- The larger part of a bag's opening lid. It covers machinery and carries a flat pocket.
- Datum: the bag's front plane, at its middle and bottom; x to the right, y inward, z up.
- A zip runs round the lid 14 mm behind the front plane. Its front edge follows a rectangle from x = -131 to 131 and z = 10 to 196, with 35 mm corners.
- To the right of x = 73 a separate panel continues the lid; the two are sewn together.
- The nearest machinery is two compressors, from x = -10 to 38 and from 46 to 94. Their lower front edges lie at y = 16, z = 17, and they shake on rubber mounts.
- Load: only the pocket's contents and the pull of the zip.
- Dry use; 40 a year, one per bag.

The lid has to bend back from a flat front to a zip 14 mm behind it, on three sides. A flat sheet would pucker at the corners, so the 1 mm fabric is stretched over a form and trimmed.

The form is rounded at 39 mm along the front edges, which brings the cloth's outside to 40 mm. Only the first 20 mm of that curve belongs to this panel, so it stays a shallow dish that lifts off easily.

The compressors' lower edges decide how round the lid's edge may be. They lie 33 mm from the curve's centre and the cloth's inside at 39 mm, or at 38 mm where a seam makes it double, which leaves about 5 mm for the rubber mounts to move.

The right-hand side is cut straight at x = 83, to lie under the next panel, which starts at x = 73. Between there and x = -101 the front is flat, which suits the pocket.

Cut flush with the zip and with the next panel, the panel would leave no cloth to stitch through. So it runs on 6 mm further back all along the zip, to y = 20, under the zip's tape, and 10 mm further to the right, under the next panel. Sewing presses these laps 1 mm inward, and the program draws them so.

At both ends of the seam with the next panel, the corner between the laps is cut out. The next panel needs its own lap under the zip's tape there, 6 mm like this one, which is asked of its designer. With three layers, the right-hand compressor would have only about 4 mm to move.

The part in FreeCAD (millimetres):

```python
"""Bag front."""

import FreeCAD as App
import Part
from FreeCAD import Vector

BAG = (282, 160, 206)
BAG_CORNER = 45
BAG_EDGES = (40, 25)
CLOTH = 1
ZIP = (14, 40)
FRONT_SEAM = 73
ZIP_LAP, SEAM_LAP = 6, 10  # cloth to sew through, under the zip's tape and under the next panel
EVERY = (-400, 400)


def block(x, y, z):
    """A box between two values of each coordinate."""
    return Part.makeBox(abs(x[1] - x[0]), abs(y[1] - y[0]), abs(z[1] - z[0]), Vector(min(x), min(y), min(z)))


def bag_body(inset):
    """The filled bag, so far under its outside."""
    bag = block(
        (inset - BAG[0] / 2, BAG[0] / 2 - inset),
        (inset, BAG[1] - inset),
        (inset, BAG[2] - inset),
    )
    corners = [e for e in bag.Edges if e.BoundBox.YLength > 1]
    bag = bag.makeFillet(BAG_CORNER - inset, corners)
    for end, radius in zip((inset, BAG[1] - inset), BAG_EDGES):
        edges = [e for e in bag.Edges if abs(e.CenterOfMass.y - end) < 1e-3]
        bag = bag.makeFillet(radius - inset, edges)
    return bag


inset = 0
x = (-300, FRONT_SEAM)
y = (-10, ZIP[0])
z = EVERY

panel = bag_body(inset).common(block(x, y, z))
# The laps lie one cloth deeper; their corner is cut out for the next panel's own lap
laps = bag_body(inset + CLOTH).common(block((x[0], x[1] + SEAM_LAP), (y[0], y[1] + ZIP_LAP), z))
panel = panel.fuse(laps).removeSplitter()
panel = panel.cut(block((x[1], 300), (y[1] - CLOTH, 300), z))
# The room inside leaves the cloth double for 1 mm, where it steps down to the laps
panel = panel.cut(bag_body(inset + 2 * CLOTH))
panel = panel.cut(bag_body(inset + CLOTH).common(block((x[0], x[1] - CLOTH), (y[0], y[1] - CLOTH), z)))

result = panel.removeSplitter()
Part.show(result)
```
